- One foot of a hand-posed toy robot that weighs 2.75 N. Two per robot, 100,000 a year.
- Datum: the front ankle axis, which is level and runs sideways. A second axis lies 12.7 mm behind it at the same height.
- On each axis a leg strip pivots on an M4 bolt. The strips are 0.8 mm thick, with round ends of 5.9 mm radius about the bolt, and swing 22° each way. The foot bears on their outer faces.
- The robot's weight acts 2 mm behind the front axis and 119 mm above the floor. It must not tip forward or backward on a 5° slope.
- Toward the other foot, 32 mm is free from the strips' outer faces.
- Builders may want to set the foot 12.7 mm further back.
- Other models bolt it down with M4 on a 12.7 mm grid.
- Indoor play, damp hands.

The foot needs an upright face for the pivots and a flat sole, so it is one 0.8 mm sheet with a single bend. At 100,000 a year it is stamped, then powder coated against damp hands. DC01 takes an inside radius of 0.8 mm.

That radius sets the ankle height. A strip end of 5.9 mm, the bend's 0.8 mm and the sheet's 0.8 mm add up to 7.5 mm, the lowest axis at which the strips turn freely.

A 5° slope needs 119 × tan 5° = 10.4 mm of sole on either side of the weight. The sole is 37.2 mm long, centred on the front axis: 16.6 mm behind the weight and 20.6 mm ahead, or about 8° and 10°.

The flange has three holes for two strips, so the foot can be moved back one hole. That leaves only 7.9 mm of sole ahead of the weight, where 10.4 mm is needed: the robot then tips forward at about 4° and misses the 5° slope. The rear setting is only for builds whose weight acts at least 2.5 mm further back. The sole reaches 27.5 mm inward and tapers to 13 mm. Its two M4 holes are 12.7 mm apart, between two windows that leave a rim over 4 mm wide.

The model, in CadQuery:

```python
"""Foot plate. A triangular plate with two windows, and a flange of three holes turned up.

The origin lies on the sole's underside, at the flange's outer face. The front ankle axis runs along X
through the flange's middle hole, at y = 0 and z = 7.5; +X points to the other foot.
"""

import cadquery as cq

PITCH = 12.7
SHEET = 0.8
WIDTH = 11.8
HOLE = 4.3  # clears M4 after coating
BEND_R = 0.8
TAB_HOLE = 7.5  # from the outside of a bend to the hole in its tab
TAB = TAB_HOLE + WIDTH / 2
FOOT_WIDTH = 2 * PITCH + WIDTH  # toe to heel; on such soles the figure tips backward at 8 degrees
SOLE, SOLE_SHOULDER, SOLE_TIP, SOLE_CORNER = 27.5, 10, 13, 3
WINDOW_IN, WINDOW_OUT, WINDOW_FROM, WINDOW_SHOULDER, WINDOW_TO, WINDOW_CORNER = 5.5, 14, 3.2, 9, 20, 1
SOLE_CORNERS = [(SOLE_SHOULDER, -FOOT_WIDTH / 2), (SOLE, -SOLE_TIP / 2), (SOLE, SOLE_TIP / 2), (SOLE_SHOULDER, FOOT_WIDTH / 2)]
WINDOW_CORNERS = [(WINDOW_FROM, WINDOW_IN), (WINDOW_TO, WINDOW_IN), (WINDOW_SHOULDER, WINDOW_OUT), (WINDOW_FROM, WINDOW_OUT)]

rim = (
    cq.Workplane("XY")
    .polyline([(0, -FOOT_WIDTH / 2), *SOLE_CORNERS, (0, FOOT_WIDTH / 2)])
    .close()
    .extrude(TAB)
    .edges("|Z and (not <X)")
    .fillet(SOLE_CORNER)
)
window = cq.Workplane("XY").polyline(WINDOW_CORNERS).close().extrude(TAB).edges("|Z").fillet(WINDOW_CORNER)
sole_holes = cq.Workplane("XY").pushPoints([(TAB_HOLE, 0), (TAB_HOLE + PITCH, 0)]).circle(HOLE / 2).extrude(TAB)
tab_holes = cq.Workplane("YZ", origin=(0, 0, TAB_HOLE)).rarray(PITCH, 1, 3, 1).circle(HOLE / 2).extrude(SHEET)

foot = (
    cq.Workplane("XZ")
    .polyline([(0, 0), (SOLE, 0), (SOLE, SHEET), (SHEET, SHEET), (SHEET, TAB), (0, TAB)])
    .close()
    .extrude(FOOT_WIDTH / 2, both=True)
    .edges(cq.selectors.NearestToPointSelector((0, 0, 0)))
    .fillet(BEND_R + SHEET)
    .edges(cq.selectors.NearestToPointSelector((SHEET, 0, SHEET)))
    .fillet(BEND_R)
    .intersect(rim)
    .edges("|X and >Z")
    .fillet(WIDTH / 2)
    .cut(window)
    .cut(window.mirror("XZ"))
    .cut(sole_holes)
    .cut(tab_holes)
)

result = foot
```
